An open drive belt ends at each end of a carriage. A toothed jaw holds the belt from below; this part presses on the belt's back and sets the tension. Datum: carriage end x = 0, inward negative; middle y = 0; rail underside z = 0 (mm).
- Belt 15 wide, back at z 34.24, coming straight in.
- Carriage roof at z 42. A pocket in its end, 12.6 wide, rises to z 47.9 and is 10 deep; two M3 threads start from its back wall at y ±3.3, z 44.9.
- Jaw: side walls 15.6 apart and 20 over all, up to z 38; their outer ends are at x -0.75.
- Tension travel 6, and the jaw must be drawn inward too, not by friction.
- Drive pull 159 N.
- Adjusted on site from the carriage's end; 1,600 a year.

Seen from the side this is one constant shape, so it is extruded in 6063-T6 and sawn to the belt's 15 mm width. Only the lug is then narrowed, to 12 mm for its pocket, and the holes drilled, the pin's being reamed to 2.49 mm.

The body fills the space between roof and belt. Its underside is at z 34.14, so it squeezes the belt by 0.1 mm. A nose of 2.5 mm radius leads the belt in without an edge.

The lug stands up into the pocket from x -3 to -7. Two M3 screws pull it toward the back wall, with 3 mm to go from mid-travel, where their heads end level with the carriage. The lug holds the drive pull and also the tension set in the belt. If that is as great again, 318 N bends 12 x 4 mm at the lug's root: 318 x 2.9 / 32 = 29 MPa, against a yield of about 170.

A cross hole in the nose holds a pressed 2.5 x 20 mm pin. It stands out 2.5 mm on each side, in front of the jaw's walls, and draws the jaw along.

The model, in CadQuery:

```python
"""Belt clamp. It lies between the roof and the belt's back. The tension screws draw it inward by its lug, and its pin takes the jaw along."""

import math
import cadquery as cq

HOUSING_H = 43
AXIS_Z = HOUSING_H / 2
BELT_PITCH = 3
BELT_W = 15
BELT_BACK = 0.8
TEETH = 25
PITCH_R = TEETH * BELT_PITCH / (2 * math.pi)
ROOF_Z = 42
JACK_Y = 3.3
JACK_Z = 44.9
BELT_TOP = AXIS_Z + PITCH_R + BELT_BACK
CLAMP_L, CLAMP_FRONT, CLAMP_LOW, CLAMP_R = 20, -1, BELT_TOP - 0.1, 0.4  # it squeezes the belt by 0.1
LUG_X, LUG_T, LUG_W, LUG_TOP, LUG_R, LUG_HOLE = 3, 4, 12, 47.6, 3, 3.5
BELT_PIN_X = 0.5
BELT_PIN_D = 2.5
CLAMP_NOSE_R = 2.5
BELT_PIN_Z, BELT_PIN_HOLE = CLAMP_LOW + CLAMP_NOSE_R, BELT_PIN_D - 0.01

JACK_SCREWS = [(y, JACK_Z) for y in (JACK_Y, -JACK_Y)]


def clamp_body():
    """The belt clamp without its lug, drawn from the side; its round nose leads the belt in."""
    r, nose = CLAMP_R, BELT_PIN_Z + CLAMP_NOSE_R
    return (
        cq.Workplane("XZ")
        .moveTo(BELT_PIN_X, CLAMP_LOW)
        .threePointArc((BELT_PIN_X + CLAMP_NOSE_R, BELT_PIN_Z), (BELT_PIN_X, nose))
        .lineTo(CLAMP_FRONT + r, nose)
        .tangentArcPoint((-r, r))
        .lineTo(CLAMP_FRONT, ROOF_Z - r)
        .tangentArcPoint((-r, r))
        .lineTo(-CLAMP_L + r, ROOF_Z)
        .tangentArcPoint((-r, -r))
        .lineTo(-CLAMP_L, CLAMP_LOW + r)
        .tangentArcPoint((r, -r))
        .close()
        .moveTo(BELT_PIN_X, BELT_PIN_Z)
        .circle(BELT_PIN_HOLE / 2)
        .extrude(BELT_W / 2, both=True)
    )


lug = (
    cq.Workplane("YZ", origin=(-LUG_X - LUG_T, 0, 0))
    .moveTo(0, (ROOF_Z + LUG_TOP) / 2)
    .rect(LUG_W, LUG_TOP - ROOF_Z)
    .pushPoints(JACK_SCREWS)
    .circle(LUG_HOLE / 2)
    .extrude(LUG_T)
    .edges("|X and >Z")
    .fillet(LUG_R)
)

result = clamp_body().union(lug)
```
